Round guard rods, 10 mm thick and of stainless steel 304, protect a sewer camera, and each needs a foot that joins it to the camera's clamp. The clamp gives a flat radial face 85 mm long, which reaches from 52.2 to 66 mm from the camera's axis, with two 5.5 mm holes 59 mm from that axis, 15 and 70 mm from one end. The rod runs parallel to that axis with its centre 75 mm out and 3 mm off the face. If the skid rolls over, the rod twists the foot with 20 N m in the plane of the face. A bent guard should be replaceable with hand tools. Sixty a year are needed, for use in sewage.

Rod and foot can be one welded unit that is screwed on, so the foot is a plain 304 plate, cut by laser. It is 6 mm thick, which puts its middle 3 mm off the clamp's face, in line with the rod. The rod then overhangs it by 2 mm on either side, which leaves a corner for a weld on both faces.

The plate reaches from 53 to 70 mm from the camera's axis, so 4 mm of it stands out past the clamp's face. The weld on that side must stay within those 4 mm, or the plate won't lie flat. Its outer edge just touches the rod, and the full 85 mm length is there to weld.

Two 5.5 mm holes match the clamp. They are 55 mm apart, so the 20 N m puts only about 360 N on each M5 screw. A screw head ends at about 63 mm, which keeps it clear of the weld. The corners are rounded to 1 mm for the hands that change it.

The part in OpenSCAD (millimetres):

```openscad
// Guard tab: x counts from the camera's axis, y along it from the middle of the clamp's face, and z = 0 lies on that face.

$fn = 96;

clear_5 = 5.5;  // clearance hole
clamp_l = 85;
tab_from = 53;
tab_to = 70;
tab_t = 6;
tab_bolt_at = 59;
tab_bolts = [15, 70];
corner_r = 1;
eps = 0.01;

module rounded_rectangle(size, r) {
    offset(r) offset(delta = -r) square(size, center = true);
}

difference() {
    linear_extrude(tab_t)
        translate([(tab_from + tab_to) / 2, 0])
            rounded_rectangle([tab_to - tab_from, clamp_l], corner_r);

    for (z = tab_bolts)
        translate([tab_bolt_at, z - clamp_l / 2, -eps])
            cylinder(d = clear_5, h = tab_t + 2 * eps);
}
```
